This is the back of a display unit on an instrument's sloping face. Datum: the display's centre on that face; y up the slope, z outward.

Behind: four M2.5 screws at (±39, 28.5) and (±39, -16.5). A foam seal, 96 x 65 mm outside and 4.5 mm wide, centred at y = 6, must be squeezed to 1.0 mm. A harness leaves the body through a 52 x 28 mm window, also at y = 6.

In front: a 176 x 88 mm bezel with 7 mm corners, its rim at z = 7, over a 1 mm seal. Its four M2 screws are at (±82.5, ±38.5), and its bosses end at z = 11. A circuit board's back lies at z = 8, with sockets down to z = 3.6. Its keys, x 18 to 76, are pressed with up to 30 N.

IP65, 2,000 a year.

A shallow tray with threads for small screws and a stiff back for the seal suits die casting, in A380, painted. Floor and walls are 2 mm, with 2 degrees of draft.

Pads 1 mm high round the four rear screws stand on the body and set the foam's squeeze, however hard the screws are driven. Straight holes for these screws would have to be drilled, so they are cored with 2 degrees of draft: 2.9 mm wide at the body and 3.1 mm under the screws' 5 mm heads. The floor then lies from z = 1 to 3 and clears the sockets by 0.6 mm. The rim ends at z = 6, which leaves 1 mm for the front seal.

Corner posts rise to z = 11 and meet the bezel's bosses, so they fix that gap as well. They are tapped M2, 4.8 mm deep. If they stood free, a gap of only 0.4 mm would part each post from the wall's rounded corner, and the blade of die steel that forms it, 3 mm high, would soon break. So the corner behind each post is solid, from the floor to the rim at z = 6, and post and walls are one.

The board would bend under the keys, so four props of 3.5 mm reach its back at z = 8 behind them. A 52 x 28 mm window passes the harness.

The model, in build123d:

```python
"""Display tray."""

import math
from collections import namedtuple
from functools import cache
from build123d import *

Holes = namedtuple("Holes", "plane spots kind d depth through pitch lead", defaults=(False, None, 0))


def above(z):
    return Plane.XY.offset(z)


def corners(x, y):
    return [(x, y), (-x, y), (-x, -y), (x, -y)]


def tan(angle):
    return math.tan(math.radians(angle))


CENTRE = [(0, 0)]
THIN = 2  # floor and walls
GASKET = 1
DRAFT = 1
CORE_DRAFT = 2
PITCH = {2: 0.4, 2.5: 0.45, 3: 0.5, 4: 0.7, 5: 0.8, 6: 1}
CLEAR = {2: 2.4, 2.5: 2.9, 3: 3.4, 4: 4.5}
POD_WINDOW = (26, 13)  # half sizes
POD_SCREWS = corners(39, 22.5)
DISPLAY_HALF = (88, 44)
DISPLAY_DROP = 6
DISPLAY_SPLIT = 7
DISPLAY_ROUND = 7
DISPLAY_SCREWS = corners(82.5, 38.5)
TRAY_HOLES = Holes(above(DISPLAY_SPLIT + 4), DISPLAY_SCREWS, "tap", 2, 4.8)
DISPLAY_BOARD_Z = 8
DISPLAY_PROPS = [(61, 18), (61, -16), (33, 10), (33, -8)]  # behind the keys


def outline(*points):
    """A polygon; a third number rounds that corner."""
    with BuildSketch() as shape:
        Polygon(*[p[:2] for p in points], align=None)
        for x, y, radius in (p for p in points if len(p) > 2):
            fillet(shape.vertices().sort_by_distance((x, y, 0))[0], radius)
    return shape.sketch


def panel(x0, x1, y0, y1, radius=0):
    return outline(*[(x, y, radius) if radius > 0 else (x, y) for x, y in ((x0, y0), (x1, y0), (x1, y1), (x0, y1))])


def pad(sketch, z0, z1, taper=0, plane=Plane.XY, mode=Mode.ADD):
    """Extrudes a sketch from z0 to z1 above a plane; with a taper it narrows toward z1."""
    foot = Plane(plane.offset(z0).origin, z_dir=plane.z_dir * math.copysign(1, z1 - z0))
    solids = []
    for face in sketch.faces():
        with BuildPart() as prism:
            extrude(plane.offset(z0) * face, amount=abs(z1 - z0), dir=foot.z_dir)
            if taper:
                draft(prism.faces().filter_by(lambda f: abs(f.normal_at().dot(foot.z_dir)) < 0.5), foot, taper)
        solids += prism.solids()
    add(solids, mode=mode)


def pocket(sketch, z0, z1, taper=0, plane=Plane.XY):
    pad(sketch, z0, z1, taper, plane, Mode.SUBTRACT)


def spin(points, spots=CENTRE, plane=Plane.XY, mode=Mode.ADD):
    """Revolves a profile of (radius, z) about the plane's normal at each spot."""
    with BuildPart() as one:
        revolve(Plane.XZ * outline(*points), Axis.Z)
    add([plane.location * Pos(*spot) * one.part.solid() for spot in spots], mode=mode)


def posts(spots, d, root, tip, taper=DRAFT, plane=Plane.XY, mode=Mode.ADD):
    """Round bosses or core pins, d across at the tip."""
    spin([(0, root), (d / 2 + abs(tip - root) * tan(taper), root), (d / 2, tip), (0, tip)], spots, plane, mode)


def pins(spots, d, root, tip, taper=0, plane=Plane.XY):
    posts(spots, d, root, tip, taper, plane, Mode.SUBTRACT)


def pitch_of(holes):
    return holes.pitch or PITCH[holes.d]


def drilled_depth(holes):
    """How deep the full diameter of the drill goes in a blind hole."""
    return holes.depth + (2 * pitch_of(holes) if holes.kind == "tap" else 1 if holes.kind == "ream" else 0)


def drill_size(holes):
    return round(20 * (holes.d - (pitch_of(holes) if holes.kind == "tap" else 0.2 if holes.kind == "ream" else 0))) / 20


def hole(*sets):
    """Cuts sets of holes. A blind one ends in the drill's point."""
    for h in sets:
        r, core, end = h.d / 2, drill_size(h) / 2, -drilled_depth(h)
        mouth = [(0, 0), (r + h.lead, 0), (r, -h.lead)] if h.lead else [(0, 0), (r, 0)]
        if h.kind == "face":
            profile = [(0, 0), (r, 0), (r, h.depth), (0, h.depth)]
        elif h.kind == "sink":
            profile = [(0, 0), (r, 0), (0, -r)]
        elif h.through or h.kind in ("flat", "bore"):
            profile = mouth + [(r, -h.depth), (0, -h.depth)]
        else:
            profile = mouth + [(r, -h.depth)] + ([(core, -h.depth), (core, end)] if core < r else []) + [(0, end - core / tan(59))]
        spin(profile, h.spots, h.plane, Mode.SUBTRACT)


def edges_at(part, axis, level):
    return part.edges().filter_by(lambda e: all(abs((e @ t).dot(axis.direction) - level) < 1e-3 for t in (0, 0.5, 1)))


def display_outline(inset=0):
    return panel(-DISPLAY_HALF[0] + inset, DISPLAY_HALF[0] - inset, -DISPLAY_HALF[1] + inset, DISPLAY_HALF[1] - inset, DISPLAY_ROUND - inset)


def on_pod(spots):
    return [(x, y + DISPLAY_DROP) for x, y in spots]


def harness_window(grow=0):
    x, y = POD_WINDOW[0] + grow, POD_WINDOW[1] + 1 + grow
    return panel(-x, x, DISPLAY_DROP - y, DISPLAY_DROP + y, 4 + grow)


@cache
def tray_form(inset=0):
    with BuildPart() as form:
        pad(display_outline(inset), DISPLAY_SPLIT - GASKET, GASKET + inset, CORE_DRAFT)
        fillet(edges_at(form, Axis.Z, GASKET + inset), 2.5 - inset)
    return form.part


def tray_casting():
    with BuildPart() as tray:
        add(tray_form())
        add(tray_form(THIN), mode=Mode.SUBTRACT)
        posts(on_pod(POD_SCREWS), 6.5, GASKET, 0, 5)
        posts(DISPLAY_SCREWS, 4.6, GASKET + 1, DISPLAY_SPLIT + 4)
        with BuildPart():  # fills the corners behind these posts up to the rim, so that the die needs no thin blade there
            for x, y in DISPLAY_SCREWS:
                pad(Pos(x + math.copysign(2, x), y + math.copysign(2, y)) * panel(-4, 4, -4, 4), GASKET, DISPLAY_SPLIT, CORE_DRAFT)
            add(tray_form(THIN / 2), mode=Mode.INTERSECT)
        posts(DISPLAY_PROPS, 3.5, GASKET + 1, DISPLAY_BOARD_Z, CORE_DRAFT)
        pins(on_pod(POD_SCREWS), CLEAR[2.5], GASKET + THIN, 0, CORE_DRAFT)
        pocket(harness_window(), GASKET, GASKET + THIN, -CORE_DRAFT)
    return tray.part


with BuildPart() as tray:
    add(tray_casting())
    hole(TRAY_HOLES)

result = tray.part
```
